Under the hot sources of a vacuum coater we want a tray that catches spatter and stray vapour. It is taken out and blasted clean again and again.

Datum: centre of the baseplate's top face, in mm. A 0.5 mm shield lies on the plate, and the tray lies on that. M3 screws come down at (±23,±22); they also hold the feet of two upright dividers. The sources are at x = -26, 0 and 26, 29 high, at up to 1800 °C. Their holders are live at 12 V, reach out to x = ±37, and pass over both y ends with their undersides at 24. The tips of their clamp screws, live too, stand out below them, down to 23, and can lie right over the tray's ends. The tray must not touch them.

There is free room from x = -53 to 57 and y = -60 to 60, but for the head of a shield screw, 5.5 wide, at (-50,-52). High vacuum, so nothing that gives off gas. 40 a year.

Bare 304 sheet stands heat, vacuum and blasting, and a folded tray needs no tool at this number. It is 0.8 mm thick, 84 mm wide and 94 mm long, laser cut and folded up on four sides.

The walls differ in height because of the live holders. The side walls are 41 mm high and end 12.5 mm above the sources, so they stop vapour that leaves sideways; they stand 4.2 mm clear of the holders. The end walls are only 20 mm high and pass 3.5 mm under them, and 2.5 mm under the tips of their clamp screws.

The corners are left open, with no weld to trap dirt or gas. The upper corners of the side walls are rounded to 12 mm, since the tray is handled often. Four 3.4 mm holes take the screws.

The model, in build123d:

```python
"""Source tray. z = 0 is its underside, 0.5 above the baseplate's top face."""

from build123d import *

def corners_of(dx, dy, about=(0, 0)):
    return [(about[0] + i * dx / 2, about[1] + j * dy / 2) for i in (-1, 1) for j in (-1, 1)]


CLEAR = {2: 2.4, 3: 3.4, 4: 4.5, 5: 5.5, 6: 6.6, 8: 9}  # clearance holes
TRAY_W, TRAY_L, TRAY_H, TRAY_END_H, TRAY_T, TRAY_R = 84, 94, 41, 20, 0.8, 12
TRAY_SCREWS = (46, 44)
CUT, HERE = Mode.SUBTRACT, [(0, 0)]


def outline(*corners):
    """A polygon of (x, y) corners; (x, y, r) is rounded."""
    with BuildSketch() as sketch:
        Polygon(*[c[:2] for c in corners], align=None)
        for x, y, r in (c for c in corners if len(c) == 3):
            fillet(sketch.vertices().sort_by_distance((x, y, 0))[0], r)
    return sketch.sketch


def folded(path, t, r):
    """The section of a sheet that lies to the right of path, with bends of inside radius r."""
    points = [Vector(p) for p in path]
    ways = [(b - a).normalized() for a, b in zip(points, points[1:])]
    near, far = [], []
    for p, a, b in zip(points, [ways[0], *ways], [*ways, ways[-1]]):
        q, turn = p + Vector(a.Y + b.Y, -a.X - b.X) * (t / (1 + a.dot(b))), a.cross(b).Z
        radii = [(), ()] if abs(turn) < 1e-9 else [(r,), (r + t,)] if turn > 0 else [(r + t,), (r,)]
        near.append((p.X, p.Y, *radii[0]))
        far.append((q.X, q.Y, *radii[1]))
    return outline(*near, *far[::-1])


def channel(width, height, t):
    """A U that stands on y = 0, bent at one thickness."""
    return folded([(width / 2, height), (width / 2, 0), (-width / 2, 0), (-width / 2, height)], t, t)


def pad(sketch, z0, z1, on=Plane.XY, mode=Mode.ADD):
    extrude(on.offset(z0) * sketch, z1 - z0, dir=on.z_dir, mode=mode)


def boss(d, z0, z1, at=HERE, on=Plane.XY, mode=Mode.ADD):
    with BuildSketch() as sketch:
        with Locations(*at):
            Circle(d / 2)
    pad(sketch.sketch, z0, z1, on, mode)


def bore(d, z0, z1, at=HERE, on=Plane.XY):
    boss(d, z0, z1, at, on, CUT)


def round_shoulders(length):
    """Rounds the upper corners of the walls that stand along y."""
    half = length / 2
    pad(outline((-half, 0), (half, 0), (half, TRAY_H, TRAY_R), (-half, TRAY_H, TRAY_R)), -TRAY_W, TRAY_W, Plane.YZ, Mode.INTERSECT)


bend = 2 * TRAY_T
with BuildPart() as tray:
    pad(channel(TRAY_W, TRAY_H, TRAY_T), bend - TRAY_L / 2, TRAY_L / 2 - bend, Plane.XZ)
    round_shoulders(TRAY_L - 2 * bend)
    pad(channel(TRAY_L, TRAY_END_H, TRAY_T), bend - TRAY_W / 2, TRAY_W / 2 - bend, Plane.YZ)
    bore(CLEAR[3], 0, TRAY_T, corners_of(*TRAY_SCREWS))

result = tray.part
```
